This part closes the output end of a small camera-gimbal motor and holds its front bearing. Two motors per drone, 40,000 parts a year.

Datum: the motor's mounting face, on the axis; depths run into the motor, angles from the stator's peg.

- Can: 21 mm outside, 19.4 bore, rim at depth 1.
- Winding: starts at depth 3.7.
- Stator peg: 2 mm across at radius 8, its end at depth 1.6.
- Bearing: 4 × 8 × 3, inner ring 5.4 across. A rotating hub nose, 6.2 across, reaches in to depth 0.6 and touches only the inner ring.
- Carrier: a 2 mm wall against the face, with a 9.6 bore for centring and three 1.8 holes at radius 6.6, at 65, 180 and 295°, for M1.6 × 5 screws.

On the second motor, M1.6 × 3 screws at 65 and 295° serve as end stops instead.

A hand on the camera puts 96 N radially on the bearing. Rotor and stator have 0.25 mm between them.

With an air gap of 0.25 mm, the bearing, the can and the carrier must share one axis. I turn the shield from 6061 bar and cut all its fits in one set-up.

A 21 mm flange, 1 mm thick, meets the can's rim. Behind it a 19.36 spigot enters the bore, with 0.04 on the diameter for adhesive, and ends at depth 3.6, just short of the winding. The bearing seat is 8.02 across, for bonding, and starts at depth 0.6. 96 N over 8 × 3 mm is only 4 MPa.

A lip with a 7 mm bore backs the outer ring and leaves the hub's nose 0.4 all round. A 9.56 pilot, 1 mm high, centres the motor in its carrier. The three M1.6 threads run through the full 3.6 mm, so a 5 mm screw gets 3 mm of grip. A blind 2.05 hole, 2.2 deep, takes the peg and clocks the stator.

The model, in OpenSCAD:

```openscad
// Small end shield.

$fn = 96;

motor_d = 21;  // the can
guide_r = 8;
CAN_WALL = 0.8;
SHIELD_L = 3.6;
PILOT_D = 9.6;
LIP_BORE = 7;
BEARING_D = 8;
BEARING_W = 3;
BEARING_Z = SHIELD_L - BEARING_W;
BOLT_R = 6.6;
GUIDE_HOLE = 2.05;
PEG_L = 2;
SMALL_BOLTS = [65, 180, 295];
PILOT_PLAY = 0.04;
GLUE_GAP = 0.04;
BEARING_SEAT = BEARING_D + 0.02;

bolts = SMALL_BOLTS;
guide_deep = PEG_L + 0.2;
flange_l = 1;
pilot_l = 1;
bolt_hole = 1.6;
chamfer = 0.3;
eps = 0.01;

module body() {
    rim_r = motor_d / 2;
    spigot_r = (motor_d - 2 * CAN_WALL - GLUE_GAP) / 2;
    seat_r = BEARING_SEAT / 2;
    pilot_r = (PILOT_D - PILOT_PLAY) / 2;
    lip_r = LIP_BORE / 2;

    rotate_extrude()
        polygon([
            [lip_r, -pilot_l],
            [pilot_r - chamfer, -pilot_l],
            [pilot_r, -pilot_l + chamfer],
            [pilot_r, 0],
            [rim_r, 0],
            [rim_r, flange_l],
            [spigot_r, flange_l],
            [spigot_r, SHIELD_L - chamfer],
            [spigot_r - chamfer, SHIELD_L],
            [seat_r + chamfer, SHIELD_L],
            [seat_r, SHIELD_L - chamfer],
            [seat_r, BEARING_Z],
            [lip_r, BEARING_Z]
        ]);
}

difference() {
    body();

    for (angle = bolts)
        rotate([0, 0, angle])
            translate([BOLT_R, 0, -eps])
                cylinder(d = bolt_hole, h = SHIELD_L + 2 * eps);

    translate([guide_r, 0, SHIELD_L - guide_deep])
        cylinder(d = GUIDE_HOLE, h = guide_deep + eps);
}
```
